One panel in each slope of a shed roof pitched at 27.5° also holds the ridge cap and the gutter's joint. Measured across from its left lap line and down from the ridge line, it is supported at 18.8, 648.3 and 1,272.7 mm by beams with 3.2 mm pilots every 99 mm, the first at 49.5. On the left lap line it covers the previous panel's last rib, 25.6 mm wide and 15.6 mm high; at 396 mm the next panel's rib, 28 mm wide, 16 mm high and 0.4 mm thick, must cover this one. At 198 mm across, the cap is held by an M4 bolt 40 mm down and the gutter by a 4.2 mm tapping screw 1,340 mm down, both 16 mm above the pans' underside; the gutter's face stands at 1,361 mm. It bears 0.3 kN/m² of snow, a 100 N hand on a rib, and rain. Make 20,000 a year.

Water and a leaning hand settle the section. It is roll-formed from 0.4 mm pre-painted galvanised steel, with holes punched in the flat.

Ribs 28 mm wide and 16 mm high stand 198 mm apart. Over the 629 mm span, 100 N on one rib gives 100 x 629/4/226 = 70 MPa, about half of yield; snow gives 13 MPa. Two beads 4 mm high stiffen each flat pan.

The last rib is 25.6 mm wide and 15.6 mm high, so the next panel's rib slips over it with 0.8 mm of play a side. The outer flank of the first rib is cut to a short lip that ends over 9 mm above the pan, so the lap stays clear of running water.

Twelve 5 mm holes meet the beams' pilots. The middle rib alone is punched for the trims: 4.5 mm for the cap's bolt and 3.2 mm for the gutter's screw. The sheet runs from 5 to 1,350 mm, so it drips inside the gutter.

CAD program (FreeCAD, mm):

```python
"""Middle roof panel."""

from math import cos, radians

import FreeCAD as App
import Part
from FreeCAD import Vector

SKIN = 0.4
SPLICE = 1.2
PILOT = 3.2
CLEAR = 5
BOLT_HOLE = 4.5
HALF_DEPTH = 1125
WALL_RIB = 15
RIB_HALF = 14  # half width of roof ribs; their flanks stand square
LAP_PLAY = 0.8  # on each side of a rib that lies in its neighbour's
EAVE_FLANGE = 25
ROOF_ANGLE = 27.5
SLOPE = 1361
COS = cos(radians(ROOF_ANGLE))
BAY, ROOF_RIB = 198, 16
BEAD_AT, BEAD_H, BEAD_HALF = 69, 4, 5.5
PANEL_TOP, PANEL_END, CAP_ROW, TRIM_ROW = 5, SLOPE - 11, 40, SLOPE - 21
RIDGE = SKIN + SPLICE
PURLIN = 560
BEAM_SCREW = 17
UP = Vector(0, 0, 1)
WALL_FACE = HALF_DEPTH + WALL_RIB


def parallel(line, gap):
    """The polyline that runs gap to the left of this one."""
    left = [UP.cross(b - a).normalize() for a, b in zip(line, line[1:])]
    return [p + (m + n) * (gap / (1 + m.dot(n))) for p, m, n in zip(line, left[:1] + left, left + left[-1:])]


def section(points, t):
    """A bent strip seen from its end. One face follows the points; the metal lies t to their right."""
    near, far = points, parallel(points, -t)
    edges = []
    last = far[0]
    for line in (near, far[::-1]):
        edges.append(Part.LineSegment(last, line[0]).toShape())
        last = line[0]
        for a, b, c in zip(line, line[1:], line[2:]):
            convex = (b - a).cross(c - b).z < 0
            radius = 2 * t if convex else t
            start = b + (a - b).normalize() * radius
            end = b + (c - b).normalize() * radius
            centre = start + end - b  # all bends are square
            middle = centre + (b - centre).normalize() * radius
            edges.append(Part.LineSegment(last, start).toShape())
            edges.append(Part.Arc(start, middle, end).toShape())
            last = end
        edges.append(Part.LineSegment(last, line[-1]).toShape())
        last = line[-1]
    return Part.Face(Part.Wire(edges))


def lipped(line, share=0.4):
    """Cuts the first and last flank down to a lip."""
    return [line[1] + (line[0] - line[1]) * share, *line[1:-1], line[-2] + (line[-1] - line[-2]) * share]


RIDGE_ROW, PURLIN_ROW, EAVE_ROW = RIDGE / COS + BEAM_SCREW, PURLIN / COS + BEAM_SCREW, WALL_FACE / COS - EAVE_FLANGE / 2
ROOF_ROWS = (RIDGE_ROW, PURLIN_ROW, EAVE_ROW)


def rib(x, half, height):
    return [Vector(x - half, SKIN), Vector(x - half, height), Vector(x + half, height), Vector(x + half, SKIN)]


def drill(x, y, diameter):
    return Part.makeCylinder(diameter / 2, ROOF_RIB + 2, Vector(x, y, -1))


bays = 2
fixed = [1]
cap_hole = BOLT_HOLE

points = []
for n in range(bays):
    points += rib(n * BAY, RIB_HALF, ROOF_RIB)
    points += [p for x in (BEAD_AT, BAY - BEAD_AT) for p in rib(n * BAY + x, BEAD_HALF, BEAD_H)]
points += rib(bays * BAY, RIB_HALF - (SKIN + LAP_PLAY), ROOF_RIB - SKIN)

roof_screws = [((n + 0.5) * BAY / 2, -row) for row in ROOF_ROWS for n in range(2 * bays)]

profile = section(lipped(points), SKIN)
profile.Placement = App.Placement(Vector(0, -PANEL_TOP, 0), App.Rotation(Vector(1, 0, 0), 90))
panel = profile.extrude(Vector(0, PANEL_TOP - PANEL_END, 0))

holes = [drill(x, y, CLEAR) for x, y in roof_screws]
holes += [drill(n * BAY, -CAP_ROW, cap_hole) for n in fixed]
holes += [drill(n * BAY, -TRIM_ROW, PILOT) for n in fixed]

result = panel.cut(holes)
Part.show(result)
```
